A small block of auxiliary contacts sits beyond the edge of a switch's moulded base and needs an insulating support there.

Datum: the centre of the block's foot; +y points toward the base.

- Block: two screws from beneath, 3.5 mm, at y = ±23. With its switches and crank, but without its spindle's ends, it spreads from x = -30 to +23 and y = ±45. Whatever lies under that must insulate; the earthed panel is 53 mm behind.
- Base: its edge is at y = 24, with a notch 8.5 mm wide that clears the block's near screw and its driver. It has a recess 4 mm deep, with walls at y = 49.7 and x = 34.7, and takes two 4.8 mm screws at (-10.5, 39) and (25, 39). The top must end level with the base.
- At each transfer a link jerks the block along y with up to 600 N, 45 mm above the top, for an instant.
- Warm, dry cabinet. 3,000 needed yearly.

This is a flat insulating cantilever with a few holes, so it is cut from sheet: a router profiles and drills glass-epoxy laminate without a mould, with carbide cutters, as the glass soon blunts steel ones. The recess sets the thickness at 4 mm.

The outline is 69 × 115.5 mm. It lies under the spread of the block, apart from a 27 mm hole near the outer end, and runs about 25 mm onto the base, where two 5.5 mm holes take the screws. Two 4 mm holes take the block's own screws.

The jerk is the weak point. As a steady load, 600 N × 47 mm = 28 N m on the 58 mm left beside the base screws' holes (155 mm³) gives about 180 MPa, and common phenolic laminate breaks at 100 to 150 MPa. The jerk is brief and the block's mass absorbs part of it, but how much is not known. So the sheet is glass-epoxy laminate, which breaks at about 340 MPa, 1.9 times the sum. An endurance test still has to decide whether 4 mm is enough.

CAD program (OpenSCAD, mm):

```openscad
// Extension plate, of glass-epoxy laminate. Its underside is at z = 0; the centre of the block's foot is at (aux_x, aux_y, extension_t).

$fn = 96;

clear_5 = 5.5;  // clearance hole for the 4.8 mm screws
extension_x = [-147.5, -78.5];
extension_y = [-251, -135.5];
extension_t = 4;
extension_screws = [[-123.5, -146], [-88, -146]];
extension_hole = [-119, -228, 27];  // x, y, diameter
aux_x = -113;
aux_y = -185;
aux_screw_y = 23;
aux_screw_d = 4;

function span(pair) = pair[1] - pair[0];

// Rectangle between two pairs of limits.
module field(xs, ys) {
    translate([xs[0], ys[0]])
        square([span(xs), span(ys)]);
}

module circles(points, diameter) {
    for (p = points)
        translate(p)
            circle(d = diameter);
}

linear_extrude(height = extension_t)
    difference() {
        field(extension_x, extension_y);
        circles([[extension_hole[0], extension_hole[1]]], extension_hole[2]);
        circles(extension_screws, clear_5);
        circles([for (way = [-1, 1]) [aux_x, aux_y + way * aux_screw_y]], aux_screw_d);
    }
```
